- Closes the chassis of a robotic mower against hose jets and carries the controls. 20,000 a year.
- Datum: lawn under the middle of the drive axle; nose toward -y.
- Tub: wall outside at x ±100, rim at z 135.2. Twelve bosses end at z 138: x ±40, y -280; ±108, -222; ±108, -140; ±108, -55; ±92, 61; ±45, 120.
- Seal: foam 4.5 wide and 4 thick, to be squeezed about 30%.
- Two 10 mm guide rods at x ±60, y -196, reaching z 189; the lid steadies them and stops the cutter's bushings at z 183.
- Height dial at x 0, y -162, on a 14.45 mm stem turning 288°; a spring pushes up there with up to 14 N.
- Stop button hinged at y 20, z 189.8; its magnets must reach switches on the dry side.
- The chassis breathes 0.3 L when the cutter moves from its lowest to its highest setting, through a vent: a water-repellent mesh on a self-adhesive ring, 22 mm across.
- Controls stand at about z 192. A film of 80 x 52 mm, stuck on the console, closes the openings for display and keys. Two 3 mm rain electrodes, glued in at x ±4.5, y 21, close their holes through the floor of the stop button's well.
- Shell: floats over the lid, with a surround about the console. In a bump it meets four foam buffers on the lid, 26 mm across and 8 thick, at x ±31, y -263 and 80, from z 147 up.

The lid must stay flat on its seal and take knocks, so I mould it in PC-ABS. The deck is 3 mm thick. Its groove floor lies at z 138, 2.8 mm over the tub's rim, which squeezes the 4 mm foam by 30%. All twelve screw ears stand outside the groove, so no screw hole needs sealing.

A hump with 3° walls lifts the console to z 192. The stop button sits in a well whose 2.5 mm floor is closed under the magnets, which work through it. The dial's stem turns in a collar with an O-ring seat at its top.

The rod sockets have 1.8 mm funnels, which find the rods as the lid comes down. One is a round hole and the other a slot 1 mm longer than wide, so a small error in rod spacing can't bind the cutter.

The breathing hole is 14 mm wide, on a collar 2 mm above the deck, out of standing water. The vent is stuck on this collar; without it the hole lies open to spray.

The part in CadQuery (millimetres):

```python
"""Lid."""

import math
import cadquery as cq

CUT_Y = -162  # blade disc and height dial
CUT_HEIGHT, CUT_LOW, CUT_HIGH, CUT_STEP = 35, 20, 60, 5  # blades over the lawn, as set and as far as the dial goes
CUT_FLOAT = 6  # the cutter yields so far above its highest setting
DIAL_STEP = 36  # degrees from click to click
DRAFT = 1
CORNER_R = 1.5
ROOT_R = 0.8
BUFFERS = [(31, -263), (31, 80)]
BUFFER_Z = 147
BUFFER_T = 8
BUFFER_PEG_D = 10
SMALL_PILOT = 2.3
SMALL_BOSS = 6.4
LARGE_CLEAR = 4.3
CONSOLE_Z = 192
BUTTON_PIVOT_Y = 20
BUTTON_PIVOT_Z = 189.8
BUTTON_AXLE_D = 4
BUTTON_ARM_X = 26
BUTTON_SPRING_Y = -25
BUTTON_SPRING_Z = 202
BUTTON_WELL, BUTTON_WELL_Z = [(40.5, -41.5, 4), (40.5, 60, 0)], 183.5
RETAINER_T = 2.5
RETAINER_SCREWS = [(38, 27)]
ELECTRODES = [(4.5, 21)]
ELECTRODE_D = 3
KEYPAD = [(40, -110, 6), (40, -58, 6)]
DISPLAY_WINDOW, KEYS, KEY_HOLE = [(27, -104, 1), (27, -83, 1)], [(9, -70), (27, -70)], 16
KEY_SWITCH_H, KEY_GAP = 13, 0.1  # the film takes 1.2 N to close the gap and work a switch of 1.6 N
PANE_LAP, PANE_T = 2.5, 1
DIAL_PAD, DIAL_PAD_T = [(44, -206, 18), (44, -118, 18)], 0.8
SCALE_R, SCALE_Z = (34.5, 41.5), 194.2  # the ring round the dial
COLLAR_Z, COLLAR_D, STEM_D = (181, 197.5), 21.5, 14.45  # the dial's bearing in the lid
DETENT_R, DETENT_FLOOR_Z, DETENT_BALL_Z, DETENT_TRACK_Z = 26, 183.5, 195.33, 196.5
DIAL_STOP_R, DIAL_STOP_D = 18, 6.4
TUB = [(72, -272, 22), (100, -238, 22), (100, 44, 12), (74, 66, 12), (74, 112, 16)]
LID_Z, LID_WALL, LID_LIP_Z = 138, 3, 131.5
LID_SCREWS = [(40, -280), (108, -222), (108, -140), (108, -55), (92, 61), (45, 120)]
HUMP = [(77, -224, 26), (77, 46, 14)]
SEAL_GROOVE = (-3.9, 0.6)
BREATHER_Y, BREATHER_D, BREATHER_HOLE, BREATHER_Z = 63, 22, 14, 143  # it passes the air that the cutter displaces, and stands above the deck's run-off
BOARD_T = 1.6
TAIL_BOARD_Z = 127
TAIL_BOARD_SCREWS = [(24, 92)]
KEY_BOARD_SCREWS = [(35, -100), (35, -51)]
KEY_BOARD_Z = CONSOLE_Z - KEY_GAP - KEY_SWITCH_H - BOARD_T
ROD_X = 60
ROD_Y = -34
ROD_D = 10
ROD_SLOT = 0.5
BUSHING_L = 29
BUSHING_Z = 88
ROD_SOCKET_Z = CUT_HIGH + CUT_FLOAT + BUSHING_Z + BUSHING_L
DIAL_RANGE = [(CUT_LOW - CUT_HEIGHT) // CUT_STEP * DIAL_STEP, (CUT_HIGH - CUT_HEIGHT) // CUT_STEP * DIAL_STEP]
BUTTON_SPRING = (0.7, 8, 6, 24, BUTTON_SPRING_Z - BUTTON_WELL_Z)


def lean(height, angle=DRAFT):
    return height * math.tan(math.radians(angle))


def polar(radius, angle):
    return radius * math.cos(math.radians(angle)), radius * math.sin(math.radians(angle))


def both(points):
    """The left half of an outline, or the left ones of some places, and their mirror image."""
    return [*points, *((-p[0], *p[1:]) for p in reversed(points) if p[0])]


def oblong(x0, y0, x1, y1, radius=0):
    return [(x0, y0, radius), (x1, y0, radius), (x1, y1, radius), (x0, y1, radius)]


def centred(length, width, radius):
    return oblong(-length / 2, -width / 2, length / 2, width / 2, radius)


def bends(corners, grow):
    """Corners (x, y, radius), anticlockwise and moved outward by grow, each as its point, its radius and the ways in and out."""
    if sum(a[0] * b[1] - a[1] * b[0] for a, b in zip(corners, corners[1:] + corners[:1])) < 0:
        corners = corners[::-1]
    for before, here, after in zip(corners[-1:] + corners[:-1], corners, corners[1:] + corners[:1]):
        point = cq.Vector(here[0], here[1], 0)
        come = (point - cq.Vector(before[0], before[1], 0)).normalized()
        go = (cq.Vector(after[0], after[1], 0) - point).normalized()
        out = cq.Vector(come.y + go.y, -come.x - go.x, 0) * (1 / (1 + come.dot(go)))
        yield point + out * grow, here[2] and max(here[2] + grow * math.copysign(1, come.cross(go).z), 0.3), come, go


def outline(corners, grow=0):
    """A closed wire through corners (x, y, radius), moved outward by grow."""
    turns = []
    for point, radius, come, go in bends(corners, grow):
        run = radius * math.tan(abs(math.atan2(come.cross(go).z, come.dot(go))) / 2)
        turns.append((point - come * run, come, point + go * run))
    edges = []
    for (start, way, end), following in zip(turns, turns[1:] + turns[:1]):
        if (end - start).Length > 1e-6:
            edges.append(cq.Edge.makeTangentArc(start, way, end))
        edges.append(cq.Edge.makeLine(end, following[0]))
    return cq.Wire.assembleEdges(edges)


def tiers(*levels):
    """A solid with straight flanks through levels (corners, height, grow)."""
    return cq.Solid.makeLoft([outline(corners, grow).translate(cq.Vector(0, 0, z)) for corners, z, grow in levels], True)


def block(corners, z0, z1, grow=0, draft=DRAFT):
    """An outline drawn from z0 to z1, narrowing on the way by its draft."""
    return tiers((corners, z0, grow), (corners, z1, grow - lean(abs(z1 - z0), draft)))


def peg(x, y, d, z0, z1, draft=0.5):
    """A round boss or core pin, d across at z0 and narrowing toward z1."""
    length, foot = abs(z1 - z0), cq.Vector(x, y, min(z0, z1))
    if not draft:
        return cq.Solid.makeCylinder(d / 2, length, foot)
    radii = (d / 2, d / 2 - lean(length, draft))
    low, high = radii if z1 > z0 else radii[::-1]
    return cq.Solid.makeCone(low, high, length, foot)


def turned(profile, x=0, y=0):
    """A solid of revolution about the vertical through x, y, from its profile (radius, z)."""
    return cq.Workplane("XZ").polyline(profile).close().revolve(360, (0, 0, 0), (0, 1, 0)).translate((x, y, 0))


def group(solids):
    """Several solids, to be added or cut away together."""
    return cq.Workplane("XY").newObject(list(solids))


def pair(solid):
    return group([solid, solid.mirror("YZ")])


def level(edges, *heights):
    """Those that lie level at one of these heights."""
    return [edge for edge in edges if any(all(abs(edge.positionAt(t).z - z) < 0.02 for t in (0, 0.5, 1)) for z in heights)]


def inside_corners(body, *heights):
    """The edges, level at one of these heights, at which two faces meet in a notch."""
    solid = body.findSolid()
    notches = []
    for edge in level(solid.Edges(), *heights):
        faces = edge.ancestors(solid, "Face").Faces()
        if len(faces) != 2:
            continue
        middle = edge.positionAt(0.5)
        one, other = (face.normalAt(middle).normalized() for face in faces)
        # In a notch, the second face rises on the open side of the first
        beside = cq.Vertex.makeVertex(*(middle + one * 0.05).toTuple())
        if one.cross(other).Length > 0.5 and faces[1].distance(beside) < 0.045:
            notches.append(edge)
    return body.newObject(notches)


def board_boss(x, y, z0, z1):
    """From the wall at z0 to the board at z1."""
    pilot = peg(x, y, SMALL_PILOT, z1, z1 + math.copysign(min(abs(z1 - z0), 20), z0 - z1), 0)
    return peg(x, y, SMALL_BOSS, z1, z0, -0.5).cut(pilot)


def rib(a, b, z0, z1, thickness=2.2):
    a, b = cq.Vector(*a, 0), cq.Vector(*b, 0)
    way = (b - a).normalized()
    across = cq.Vector(-way.y, way.x, 0) * (thickness / 2)
    return block([(p.x, p.y, 0) for p in (a - across, b - across, b + across, a + across)], z0, z1, 0, 0.5)


def rod_holes(play, bottom, mouth, chamfer):
    """The left rod locates the cutter. The right one stands in slots, which take up the scatter and the swelling between the ball bushings."""
    d, y = ROD_D + max(play, 0.06), CUT_Y + ROD_Y
    levels = ((bottom, 0), (mouth - math.copysign(chamfer, mouth - bottom), 0), (mouth, chamfer))
    hole = turned([(0, bottom), *(((ROD_D + play) / 2 + grow, z) for z, grow in levels), (0, mouth)], ROD_X, y)
    slot = tiers(*((centred(d + 2 * ROD_SLOT, d, d / 2 - 0.1), z, grow) for z, grow in levels))
    return group([hole.val(), slot.translate(cq.Vector(-ROD_X, y, 0))])


top, under = LID_Z + LID_WALL, CONSOLE_Z - 2.8

# Deck with its lips, and the hump that carries the console
lip, deck = (block(both(TUB), LID_Z, z, SEAL_GROOVE[1] + 2.2, 0.7) for z in (LID_LIP_Z, top))
room = block(both(HUMP), under, LID_Z - 1, -2.8, -3).cut(block(both(BUTTON_WELL), BUTTON_WELL_Z - 2.5, CONSOLE_Z, 2.5, -1))
lid = (
    cq.Workplane(obj=lip)
    .union(deck)
    .union(block(both(HUMP), CONSOLE_Z, LID_Z, 0, -3))
    .cut(block(both(BUTTON_WELL), BUTTON_WELL_Z, CONSOLE_Z + 1, 0, -1))
    .cut(group([room, block(both(TUB), LID_LIP_Z, LID_Z, SEAL_GROOVE[0] - 2, 1)]))
)
lid = inside_corners(lid, LID_Z, top, under, BUTTON_WELL_Z, BUTTON_WELL_Z - 2.5).fillet(CORNER_R)

# Groove of the seal, and the screw ears
groove = block(both(TUB), LID_Z, LID_LIP_Z - 1, SEAL_GROOVE[1], -1).cut(block(both(TUB), LID_Z, LID_LIP_Z - 2, SEAL_GROOVE[0], 1))
lid = lid.cut(group([groove]))
lid = inside_corners(lid, LID_Z).fillet(ROOT_R)
lid = (
    lid.union(group(peg(x, y, 13, LID_Z, top, 1) for x, y in both(LID_SCREWS)))
    .cut(group(peg(x, y, LARGE_CLEAR, LID_Z, top, 0) for x, y in both(LID_SCREWS)))
    # Breather and sound hole, in a collar
    .union(peg(0, BREATHER_Y, BREATHER_D + 0.6, top, BREATHER_Z, DRAFT))
    .cut(peg(0, BREATHER_Y, BREATHER_HOLE, LID_Z, BREATHER_Z, -DRAFT))
    # Splash ribs beside the stop button, under the surround
    .union(pair(rib((HUMP[1][0] - 9, BUTTON_WELL[0][1] - 8), (HUMP[1][0] - 9, 28), CONSOLE_Z - 1, CONSOLE_Z + 11, 2)))
)

# Pegs of the shell's four buffers, on gussets, and the bosses of the tail board
gussets = [rib(polar(8, turn), polar(8, turn + 180), top, BUFFER_Z) for turn in (45, 135)]
lid = (
    lid.union(group(peg(x, y, BUFFER_PEG_D + 0.2, top, BUFFER_Z + BUFFER_T + 1) for x, y in both(BUFFERS)))
    .union(group(gusset.translate(cq.Vector(x, y, 0)) for x, y in both(BUFFERS) for gusset in gussets))
    .cut(group(peg(x, y, BUFFER_PEG_D - 4.6, LID_Z - CORNER_R, BUFFER_Z + BUFFER_T - 1.5) for x, y in both(BUFFERS)))
)
lid = inside_corners(lid, top, CONSOLE_Z).fillet(ROOT_R)
lid = lid.union(group(board_boss(x, y, LID_Z, TAIL_BOARD_Z + BOARD_T) for x, y in both(TAIL_BOARD_SCREWS)))

# Dial: pad, ring with the scale's ticks, bearing, stop post and detent pocket
ring = [(SCALE_R[0], CONSOLE_Z), (SCALE_R[0] + 0.3, SCALE_Z), (SCALE_R[1] - 1.5, SCALE_Z), (SCALE_R[1] + 0.8, CONSOLE_Z)]
tick = block(oblong(SCALE_R[0] + 1, -0.6, SCALE_R[1], 0.6), SCALE_Z - 0.5, SCALE_Z + 1, 0, 0)
ticks = group(
    tick.rotate(cq.Vector(0, 0, 0), cq.Vector(0, 0, 1), 90 + turn).translate(cq.Vector(0, CUT_Y, 0))
    for turn in range(DIAL_RANGE[0], DIAL_RANGE[1] + 1, DIAL_STEP)
)
lid = (
    lid.union(block(both(DIAL_PAD), CONSOLE_Z, CONSOLE_Z + DIAL_PAD_T, 0, 20))
    .union(turned(ring, 0, CUT_Y))
    .cut(ticks)
    .union(group(peg(0, CUT_Y, COLLAR_D, CONSOLE_Z - 1, z) for z in COLLAR_Z))
    .cut(group([peg(0, CUT_Y, STEM_D + 0.3, *COLLAR_Z), peg(0, CUT_Y, STEM_D + 1.3, COLLAR_Z[0], COLLAR_Z[0] + 1, 45)]))
    .cut(peg(0, CUT_Y, 17.4, COLLAR_Z[1], COLLAR_Z[1] - 2.6, 0))  # seat of the O-ring 14 x 2
    .union(peg(0, CUT_Y - DIAL_STOP_R, DIAL_STOP_D, CONSOLE_Z, CONSOLE_Z + 5.5))
    .cut(peg(0, CUT_Y - DIAL_STOP_R, 2.6, under, CONSOLE_Z + 3.3))
    .union(group(peg(0, CUT_Y + DETENT_R, 8, CONSOLE_Z - 1, z) for z in (DETENT_FLOOR_Z - 2, DETENT_BALL_Z + 0.7)))
    .cut(peg(0, CUT_Y + DETENT_R, 5.15, DETENT_FLOOR_Z, DETENT_TRACK_Z, -0.5))
)

# Sockets of the guide rods, with funnels that find them as the lid comes down
lid = lid.union(pair(peg(ROD_X, CUT_Y + ROD_Y, ROD_D + 7, ROD_SOCKET_Z, under + 1, -0.5)))
lid = inside_corners(lid, under).fillet(ROOT_R)
lid = lid.cut(rod_holes(0.1, under, ROD_SOCKET_Z, 1.8))

# Keypad: bead, display window with its rebate, key holes and the board's bosses
bead = block(both(KEYPAD), CONSOLE_Z, CONSOLE_Z + 1, 3, 20).cut(block(both(KEYPAD), CONSOLE_Z, CONSOLE_Z + 2, 0.4, -20))
lid = (
    lid.union(group([bead]))
    .cut(block(both(DISPLAY_WINDOW), under - 1, CONSOLE_Z, 0, 0))
    .cut(group(peg(x, y, KEY_HOLE, under - 1, CONSOLE_Z, 0) for x, y in both(KEYS)))
    .cut(block(both(DISPLAY_WINDOW), CONSOLE_Z - PANE_T, CONSOLE_Z, PANE_LAP + 0.2, 0))
    .union(group(board_boss(x, y, under + 0.5, KEY_BOARD_Z + BOARD_T) for x, y in both(KEY_BOARD_SCREWS)))
)

# Stop button: spring peg, cradles of its axle, bosses of the retainer and the rain electrodes
x = BUTTON_ARM_X + 3
notch = (
    cq.Workplane("XY")
    .box(6, BUTTON_AXLE_D + 0.24, 200 - (BUTTON_PIVOT_Z - 2.12), centered=(False, True, False))
    .edges("|X and <Z")
    .fillet(2.1)
    .translate((x - 1, BUTTON_PIVOT_Y, BUTTON_PIVOT_Z - 2.12))
)
cradle = block(oblong(x, BUTTON_PIVOT_Y - 5, x + 3, BUTTON_PIVOT_Y + 5), BUTTON_WELL_Z, CONSOLE_Z).cut(notch.val())
lid = (
    lid.union(peg(0, BUTTON_SPRING_Y, BUTTON_SPRING[1] - 2 * BUTTON_SPRING[0] - 0.3, BUTTON_WELL_Z, BUTTON_WELL_Z + 2, 8))
    .union(pair(cradle))
    .union(group(board_boss(x, y, BUTTON_WELL_Z, CONSOLE_Z) for x, y in both(RETAINER_SCREWS)))
    .union(group(peg(x, y, 7.4, BUTTON_WELL_Z, CONSOLE_Z + RETAINER_T) for x, y in both(ELECTRODES)))
    .cut(group(peg(x, y, ELECTRODE_D + 0.08, CONSOLE_Z + 4, BUTTON_WELL_Z - 4, 0) for x, y in both(ELECTRODES)))
)

result = lid
```
